- Passes a servo's turn to a boat's steerable drive leg, 1:1, through 90° either way.
- Datum: the lower face of the leg gear's teeth.
- Leg gear: stainless, module 1, 48 teeth, 20°, 6 wide. The servo's axis is 48.2 from its own.
- Servo shaft: points down, 25-tooth spline, 6 outside and 5.5 at the root. Its tip is 2 above the datum, and the spline starts 0.7 above the tip. An M3 thread enters the tip from below.
- A fixed housing lies 7 above the datum.
- Torque: 1 N m steady, 1.9 at most.
- Some 30 above the water, so often splashed. No regular greasing.
- Quantity: 3 per year.

A ratio of 1:1 on the given centres means 48 teeth of module 1, a gear 50 across. The extra 0.2 in the centre distance adds play to the mesh. At 1.9 N m the tooth force is 1.9 / 0.024 = 79 N, about 33 MPa at the roots over the full 6 mm width. Brass carries that, runs against stainless without seizing, and lets the fine spline be broached cleanly. The 6 mm width leaves 1 under the housing.

The blank is turned and hobbed. From above, a 5.5 bore goes down to a floor 2 thick, on which the servo's tip bears. The spline is broached into that bore for 3.4 and stops 0.6 above the floor, which leaves room for the chips. A 3.4 hole through the floor takes the M3 screw that draws the gear onto the shaft.

CAD program (FreeCAD, mm):

```python
"""Servo gear."""

import math
import FreeCAD as App
import Part
from FreeCAD import Vector

Z = Vector(0, 0, 1)
CLEARANCE = {3: 3.4, 4: 4.5, 5: 5.5, 6: 6.6, 8: 9}
LEAD_IN = 0.3
MODULE = 1
BACKLASH = 0.08
STEER_Z = 48
STEER_W = 6
SPLINE_D, SPLINE_ROOT, SPLINE_TEETH, CHIP_ROOM = 6, 5.5, 25, 0.6  # the 25-tooth spline of a standard servo


def half_outline(points):
    """The face between the z axis and (radius, z) points."""
    corners = [(0, points[0][1]), *points, (0, points[-1][1])]
    return Part.Face(Part.makePolygon([Vector(r, 0, z) for r, z in corners + corners[:1]]))


def flank(teeth, module, backlash, count=6):
    """One involute flank as (radius, angle from the tooth's middle), from the root to the tip."""
    pitch, pressure = teeth * module / 2, math.radians(20)
    base, root, tip = pitch * math.cos(pressure), pitch - 1.25 * module, pitch + module

    def involute(r):
        a = math.acos(min(base / r, 1))
        return math.tan(a) - a

    half = (math.pi * module / 2 - backlash) / (2 * pitch) + involute(pitch)
    low = max(base, root + 0.25 * module)
    radii = [low + (tip - low) * (k / (count - 1)) ** 1.3 for k in range(count)]
    return [(root, half - involute(low) + 0.15 * module / root), *((r, half - involute(r)) for r in radii)]


def spline_edge(points):
    curve = Part.BSplineCurve()
    curve.interpolate(points)
    return curve.toShape()


def gear_outline(teeth):
    """A spur gear's face, with a tooth on +x."""
    side, edges = flank(teeth, MODULE, BACKLASH), []
    step = 2 * math.pi / teeth
    for k in range(teeth):
        middle = k * step

        def at(r, a):
            return Vector(r * math.cos(middle + a), r * math.sin(middle + a), 0)

        up, down = [at(r, -a) for r, a in side], [at(r, a) for r, a in side[::-1]]
        edges += [
            Part.LineSegment(up[0], up[1]).toShape(),
            spline_edge(up[1:]),
            Part.Arc(up[-1], at(side[-1][0], 0), down[0]).toShape(),
            spline_edge(down[:-1]),
            Part.LineSegment(down[-2], down[-1]).toShape(),
            Part.Arc(down[-1], at(side[0][0], step / 2), at(side[0][0], step - side[0][1])).toShape(),
        ]
    return Part.Face(Part.Wire(edges))


STEER_TIP = (STEER_Z + 2) * MODULE
SERVO_GEAR_BORES = [(CLEARANCE[3], 2), (SPLINE_ROOT, STEER_W - 2)]
SOCKET_FLOOR = SERVO_GEAR_BORES[0][1] + CHIP_ROOM


def spline_points(play=0.0):
    points = []
    for k in range(2 * SPLINE_TEETH):
        r = ((SPLINE_D, SPLINE_ROOT + 0.02)[k % 2] - play) / 2
        a = math.pi * k / SPLINE_TEETH
        points.append(Vector(r * math.cos(a), r * math.sin(a), SOCKET_FLOOR))
    return points


gear = gear_outline(STEER_Z).extrude(Z * STEER_W)

# Two cones chamfer the tooth tips; their seam is turned into a tooth gap
end_r = STEER_TIP / 2 - LEAD_IN
cones = half_outline([(end_r, 0), (end_r + STEER_W / 2, STEER_W / 2), (end_r, STEER_W)]).revolve(Vector(), Z, 360)
cones.rotate(Vector(), Z, 180 / STEER_Z)
gear = gear.common(cones)

# The stepped bore, with a lead-in at each open mouth
(screw_d, screw_l), (socket_d, _) = SERVO_GEAR_BORES
bore = half_outline([
    (screw_d / 2 + LEAD_IN, 0),
    (screw_d / 2, LEAD_IN),
    (screw_d / 2, screw_l),
    (socket_d / 2, screw_l),
    (socket_d / 2, STEER_W - LEAD_IN),
    (socket_d / 2 + LEAD_IN, STEER_W),
]).revolve(Vector(), Z, 360)
gear = gear.cut(bore)

corners = spline_points()
socket = Part.Face(Part.makePolygon(corners + corners[:1])).extrude(Z * STEER_W)

result = gear.cut(socket)
Part.show(result)
```
